An optical sensor counts wafers as a lift carries them past. Design the holder that keeps it aimed. The datum is midway between the holder's two mounting screws, on the frame's top face; x runs along the screws, y along the beam, z up. Sizes in mm.
- Frame: two M3 screws come up through it, 20 apart.
- Sensor: a barrel 8 across and 30 long, from y = 4 to 34, its axis at x = −4, z = 16. Wafer edges pass about 40 beyond its lens, 6.35 apart in height.
- Hood: its ceiling is at z = 26. Its front wall stands 7.5 ahead of the datum and is turned 15° to the x axis.
- The sensor weighs 3.5 g, so load doesn't matter; aim does. It must be replaceable.
- Cleanroom air, 300 a year, no dies.

Aim depends on how closely the barrel is held, so it sits in a reamed bore of 8.03 mm through a wall 10 mm thick. The 0.03 mm of play could tilt it by 0.03/10. At the wafers, 60 mm from the middle of the wall, that is 0.18 mm, little against a spacing of 6.35. An M3 set screw from above then clamps it, and loosening that screw frees the sensor.

The wall is 24.5 mm high. That leaves 4.5 mm over the barrel for a set screw 4 mm long, and 1.5 mm under the hood.

The foot is 30 mm wide and 6.5 mm thick, tapped through for the mounting screws. It reaches only 3.5 mm ahead of them: turned by 15°, its corner comes to 15 sin 15° + 3.5 cos 15° = 7.3 mm, just short of the hood's wall.

I mill it from 6061-T6 bar, with a jig for the bore.

The part in FreeCAD (millimetres):

```python
"""Head holder."""

import FreeCAD as App
import Part
from FreeCAD import Vector

UP = Vector(0, 0, 1)
DOWN = Vector(0, 0, -1)
BACK = Vector(0, 1, 0)
SIDES = (-1, 1)
MAP_HEAD_PITCH = 20
BEAM_X = -4
BEAM_H = 16
HOLDER_W, HOLDER_Y, HOLDER_FOOT_T, HOLDER_WALL_T, HOLDER_H = 30, (-3.5, 19), 6.5, 10, 24.5
BARREL_D = 8
BARREL_BORE, BARREL_SCREW_Y = BARREL_D + 0.03, HOLDER_Y[1] - HOLDER_WALL_T / 2


def slab(x, y, z):
    """A box between limits."""
    return Part.makeBox(x[1] - x[0], y[1] - y[0], z[1] - z[0], Vector(x[0], y[0], z[0]))


def about(width):
    return -width / 2, width / 2


def drilled(shape, points, way, diameter, depth):
    """Holes that go in from a face that looks along way."""
    for point in points:
        shape = shape.cut(Part.makeCylinder(diameter / 2, depth, Vector(*point), way * -1))
    return shape


holder = slab(about(HOLDER_W), HOLDER_Y, (0, HOLDER_FOOT_T))
holder = holder.fuse(
    slab(about(HOLDER_W), (HOLDER_Y[1] - HOLDER_WALL_T, HOLDER_Y[1]), (0, HOLDER_H))
).removeSplitter()
holder = drilled(holder, [(BEAM_X, HOLDER_Y[1], BEAM_H)], BACK, BARREL_BORE, HOLDER_WALL_T)
holder = drilled(holder, [(BEAM_X, BARREL_SCREW_Y, HOLDER_H)], UP, 3, HOLDER_H - BEAM_H)
holder = drilled(holder, [(s * MAP_HEAD_PITCH / 2, 0, 0) for s in SIDES], DOWN, 3, HOLDER_FOOT_T)

result = holder
Part.show(result)
```
